- Drives one rubber track of a firefighting robot through mud and grit. It wears, and is replaced with the hub left on its shaft.
- Datum: the axle, and the track's middle plane.
- Hub: pilot 74.7 mm across, flange 128 mm across, eight tapped M10 holes on a 105 mm circle. The flange's face lies 10 mm from the track's middle plane, on the hull's side.
- Track: 60 mm pitch. Windows are 32 mm along the track and 26 mm wide. The tension cords lie 9.8 mm outside the band's inner face.
- Guide lugs 20 mm high stand inside the band, from 18 mm either side of the middle plane.
- Speed: 81 rpm for 1.3 m/s.
- Torque: 405 N m rated, 650 N m peak, both ways.
- 120 a year.

At 81 rpm, 1.3 m/s means 0.96 m a turn, which is 16 teeth of 60 mm. The cords then run on a radius of 960/2π = 152.8 mm, and the band's inner face on 143 mm. That is the root circle.

Grit calls for a hard plate: 450 HB wear steel, laser-cut, with the bolt holes drilled. At 20 mm thick it has 3 mm a side in the windows and 8 mm to the guide lugs.

The teeth rise 17 mm and taper from about 26.5 mm to 16 mm below their rounded tips, so they enter and leave the windows freely. If one tooth takes the whole peak, 650/0.1528 = 4.3 kN acts 9.8 mm above the root and bends it to about 18 MPa.

The 75 mm bore centres the ring on the hub, and eight bolts release it. Eight 44 mm holes save 1.9 kg and still leave 32 mm between them and 21 mm of rim.

The model, in build123d:

```python
"""Sprocket. z runs along the axle from one face; the track's middle plane is at z = 10."""

from math import cos, radians, sin, tan
from build123d import *

def polar(r, angle, about=(0, 0)):
    return about[0] + r * cos(radians(angle)), about[1] + r * sin(radians(angle))


def bolt_circle(d, count, start=0):
    return [polar(d / 2, start + 360 * k / count) for k in range(count)]


def both_sides(points):
    """Closes half an outline by its mirror image in u."""
    return [*points, *[(-p[0], *p[1:]) for p in reversed(points)]]


HANGING = (Align.CENTER, Align.CENTER, Align.MAX)
CLEAR = {3: 3.4, 4: 4.5, 5: 5.5, 6: 6.6, 8: 9, 10: 11, 12: 13, 16: 18}
SPROCKET_TEETH = 16
SPROCKET_ROOT = 143
SPROCKET_TIP = 160
SPROCKET_T = 20
SPROCKET_SCREWS, HUB_PILOT = bolt_circle(105, 8), 75
SPROCKET_PHASE = 0


def outline(points, plane=Plane.XY, bevel=False):
    """Sketch through the corners (u, v); a third value rounds that corner, or chamfers it."""
    if sum(a[0] * b[1] - b[0] * a[1] for a, b in zip(points, [*points[1:], points[0]])) < 0:
        points = points[::-1]
    spots, turns, edges = [Vector(p[0], p[1]) for p in points], [], []
    for k, (point, spot) in enumerate(zip(points, spots)):
        size = point[2] if len(point) > 2 else 0
        back, on = (spots[k - 1] - spot).normalized(), (spots[(k + 1) % len(spots)] - spot).normalized()
        half = radians(back.get_angle(on)) / 2
        leg = size if bevel else size / tan(half)
        turns.append((spot + back * leg, spot + on * leg))
        if size and bevel:
            edges.append(Edge.make_line(*turns[-1]))
        elif size:
            edges.append(Edge.make_three_point_arc(turns[-1][0], spot + (back + on).normalized() * (size / sin(half) - size), turns[-1][1]))
    edges += [Edge.make_line(a[1], b[0]) for a, b in zip(turns, [*turns[1:], turns[0]]) if (a[1] - b[0]).length > 1e-6]
    face = Face(Wire.combine(edges, tol=1e-5)[0])
    return plane * (face if face.normal_at().Z > 0 else -face)


def holes(points, d, top, depth=None, place=Location()):
    """Holes down from z = top, to z = 0 unless a depth is given."""
    with Locations(*[place * Pos(u, v, top) for u, v in points]):
        Cylinder(d / 2, depth or top, align=HANGING, mode=Mode.SUBTRACT)


with BuildPart() as sprocket:
    with BuildSketch():
        Circle(SPROCKET_ROOT)
        with PolarLocations(0, SPROCKET_TEETH, SPROCKET_PHASE - 90):
            add(outline(both_sides([(14, SPROCKET_ROOT - 2), (7, SPROCKET_TIP, 4)])))
        Circle(HUB_PILOT / 2, mode=Mode.SUBTRACT)
        with PolarLocations(100, 8, 22.5):
            Circle(22, mode=Mode.SUBTRACT)
    extrude(amount=SPROCKET_T)
    holes(SPROCKET_SCREWS, CLEAR[10], SPROCKET_T)

result = sprocket.part
```
